Four rubber keys on a robotic mower's control panel need a skin that keeps rain and dirt out and still lets a finger press them. The keys, 8.7 mm across, move in 9.8 mm holes; from the middle of the group their centres lie 6 mm to the front and rear and 10 mm to the left and right. The panel is flat plastic, free for 16 mm toward the front and rear of that middle, and a display glass begins 29 mm to one side. A recess centred on the keys takes the skin: 29.4 by 38.4 mm, 0.25 mm deep, with corners of 3.2 mm radius. The keys' tops lie level with its floor. The skin sees sun and wet fingers, and 60,000 are used a year.

A self-adhesive polyester film does this with one flat piece: it resists water and bends many times without cracking. Sun makes plain polyester brittle, so the film must be a UV-stabilised grade for outdoor use. At 0.25 mm it is thin enough to give over a key, yet stiff enough to lie flat over the gap round it.

The outline follows from the recess, and must leave the glue a border round the holes. The four holes together span 21.8 by 29.8 mm. A film of 29 by 38 mm leaves a bonded border of 3.6 mm at front and rear and 4.1 mm at the sides, and still ends 1.5 mm inside the free width. It has 0.2 mm of room all round in the recess and lies flush with the panel. Corners of 3 mm radius are harder to peel than square ones.

There are no holes in it, so no edge lies near a key for water to creep under. A steel-rule die cuts it from the roll.

The model, in CadQuery:

```python
"""Key foil. Self-adhesive on its underside, z = 0. x runs to the rear; the middle of the keys is at (0, 28), and the display lies toward -y."""

import cadquery as cq

KEY_FOIL, FOIL_T = (29, 38, 3, (0, 28)), 0.25

length, width, r, at = KEY_FOIL

result = (
    cq.Workplane("XY")
    .center(*at)
    .rect(length, width)
    .extrude(FOIL_T)
    .edges("|Z")
    .fillet(r)
)
```
